Design the intermediate shaft of a two-stage spur gearbox that rolls a robot's forearm. Its output wheel has 125 teeth of module 1, shifted inwards by 0.4, at 69.5 mm centres. The stage ratio is 125 to 14.

Measure backwards from the front bearing's rear face:
- The output wheel's teeth lie from 6 to 18 mm.
- A sprung half-wheel with the same teeth lies from 2 to 6 mm.
- The input gear's hub lies from 19 to 39 mm. It has a 12 mm bore and a keyway 4 mm wide, and it goes on from the rear.
- The rear bearing lies from 39 to 47 mm.

Both bearings are 10 × 26 × 8; the front one lies ahead of the datum. The shaft carries 4 N m steadily and 11.2 N m at peak, in both directions, at up to 450 rpm in grease. We build 1,500 a year.

The pinion is cut in one piece with the shaft, because 14 teeth of module 1 leave no room for a bore and a key. They are shifted out by 0.4 to suit the wheel. That avoids undercut and gives a root of 12.3 mm, so the hob clears the 12 mm seat beside it.

At peak the teeth carry 11.2 / 0.007 = 1,600 N. Over the wheel's 12 mm face that is about 330 MPa at the root, so I take tempered 42CrMo4 and induction harden the teeth. They run from 1 to 19 mm, 1 mm past both wheels at each end.

The shaft is turned, 55 mm long. A 12 mm seat with a keyway for a 4 × 14 key takes the input gear, which stops against the pinion's end. The journals are 10 mm: the front one 0.01 over for a press, the rear one at size so that its bearing slides on last. Retaining compound holds that bearing's ring and the input gear; without it the ring would creep on its journal, and the gear would rock on its key at each reversal. All three seats are ground.

The part in FreeCAD (millimetres):

```python
"""Countershaft. Its z points forwards, and the front bearing's rear face lies at z = 114."""

import math
import FreeCAD as App
import Part
from FreeCAD import Vector

J4_SLOW = (1, 14, 0.4, 0.08)  # module, pinion, shift, backlash; the pinion is shifted out and the wheel in; each has half the backlash
COUNTER_BEARING = (10, 26, 8)
COUNTER_D = 12
COUNTER_KEY = (4, 14)
J4_MOTOR_X = 127
LOBE_WALL = 13
COUNTER_BACK = 67
SLOW_TEETH = (96, 108)
Z = Vector(0, 0, 1)


def polar(r, angle):
    return Vector(r * math.cos(math.radians(angle)), r * math.sin(math.radians(angle)), 0)


CASE_FLOOR = J4_MOTOR_X - LOBE_WALL


def turned(profile):
    """Revolves a profile of (diameter, z) about the z axis."""
    points = [Vector(0, d / 2, z) for d, z in profile]
    return Part.Face(Part.makePolygon(points + points[:1])).revolve(Vector(0, 0, 0), Z, 360)


def shaft(z, *steps, edge):
    """An outside profile from z through steps of (diameter, end), with its outer corners broken."""
    profile = []
    for k, (d, end) in enumerate(steps):
        low = k == 0 or d > steps[k - 1][0]
        high = k == len(steps) - 1 or d > steps[k + 1][0]
        profile += [(d - 2 * edge, z), (d, z + edge)] if low else [(d, z)]
        profile += [(d, end - edge), (d - 2 * edge, end)] if high else [(d, end)]
        z = end
    return profile


PRESSURE = math.radians(20)


def half_tooth(module, teeth, shift, backlash, radius):
    """Half the angle that an involute tooth fills at a radius, in radians."""
    r = module * teeth / 2
    roll = math.acos(min(r * math.cos(PRESSURE) / radius, 1))
    return (module * (math.pi / 2 + 2 * shift * math.tan(PRESSURE)) - backlash) / (2 * r) + math.tan(PRESSURE) - PRESSURE - math.tan(roll) + roll


def gear_outline(module, teeth, shift, backlash):
    """Involute teeth, one of them on x; inside the base circle their flanks are radial."""
    r = module * teeth / 2
    root, tip = r + module * (shift - 1.25), r + module * (shift + 1)
    foot = r * math.cos(PRESSURE)
    flank = [(q, math.degrees(half_tooth(module, teeth, shift, backlash, q)))
             for q in (foot + (tip - foot) * f for f in (0, 0.1, 0.3, 0.6, 1))]
    edges = []
    for a in (360 * k / teeth for k in range(teeth)):
        rising = [polar(q, a - half) for q, half in flank]
        falling = [polar(q, a + half) for q, half in reversed(flank)]
        before, after, following = (polar(root, a + turn) for turn in (-flank[0][1], flank[0][1], 360 / teeth - flank[0][1]))
        edges += [
            Part.LineSegment(before, rising[0]).toShape(),
            Part.Arc(*rising[0:3]).toShape(),
            Part.Arc(*rising[2:5]).toShape(),
            Part.Arc(rising[-1], polar(tip, a), falling[0]).toShape(),
            Part.Arc(*falling[0:3]).toShape(),
            Part.Arc(*falling[2:5]).toShape(),
            Part.LineSegment(falling[-1], after).toShape(),
            Part.LineSegment(after, following).toShape(),
        ]
    return Part.Face(Part.Wire(edges))


def key_seat(shaft_d, z, width):
    """The floor of a keyway, on the shaft's -X side."""
    return Vector(0.6 * width - shaft_d / 2, 0, z)


def keyway(place, key):
    r, half = key[0] / 2, (key[1] - key[0]) / 2
    a, b = place + Vector(0, -r, -half), place + Vector(0, -r, half)
    c, d = place + Vector(0, r, half), place + Vector(0, r, -half)
    outline = Part.Wire([
        Part.LineSegment(a, b).toShape(),
        Part.Arc(b, place + Vector(0, 0, half + r), c).toShape(),
        Part.LineSegment(c, d).toShape(),
        Part.Arc(d, place - Vector(0, 0, half + r), a).toShape(),
    ])
    return Part.Face(outline).extrude(Vector(-key[0], 0, 0))


module, count, shift, backlash = J4_SLOW
start, end = SLOW_TEETH[0] - 1, CASE_FLOOR - 1
tips = module * (count + 2 + 2 * shift)
COUNTER_JOURNAL, COUNTER_STEP = COUNTER_BEARING[0] + 0.01, COUNTER_BACK + COUNTER_BEARING[2]  # k6
COUNTERSHAFT = shaft(COUNTER_BACK, (COUNTER_BEARING[0], COUNTER_STEP), (COUNTER_D, start), (tips, end), (COUNTER_D, CASE_FLOOR),
                     (COUNTER_JOURNAL, CASE_FLOOR + COUNTER_BEARING[2]), edge=0.3)
COUNTER_KEY_AT = key_seat(COUNTER_D, (COUNTER_STEP + start) / 2, COUNTER_KEY[0])

teeth = gear_outline(module, count, shift, backlash / 2).extrude(Z * (end - start))
teeth.translate(Z * start)
gaps = Part.makeCylinder(tips / 2 + 1, end - start, Z * start).cut(teeth)

gear = turned(COUNTERSHAFT + [(0, COUNTERSHAFT[-1][1]), (0, COUNTERSHAFT[0][1])])
gear = gear.cut(keyway(COUNTER_KEY_AT, COUNTER_KEY))
gear = gear.cut(gaps)

result = gear
Part.show(result)
```
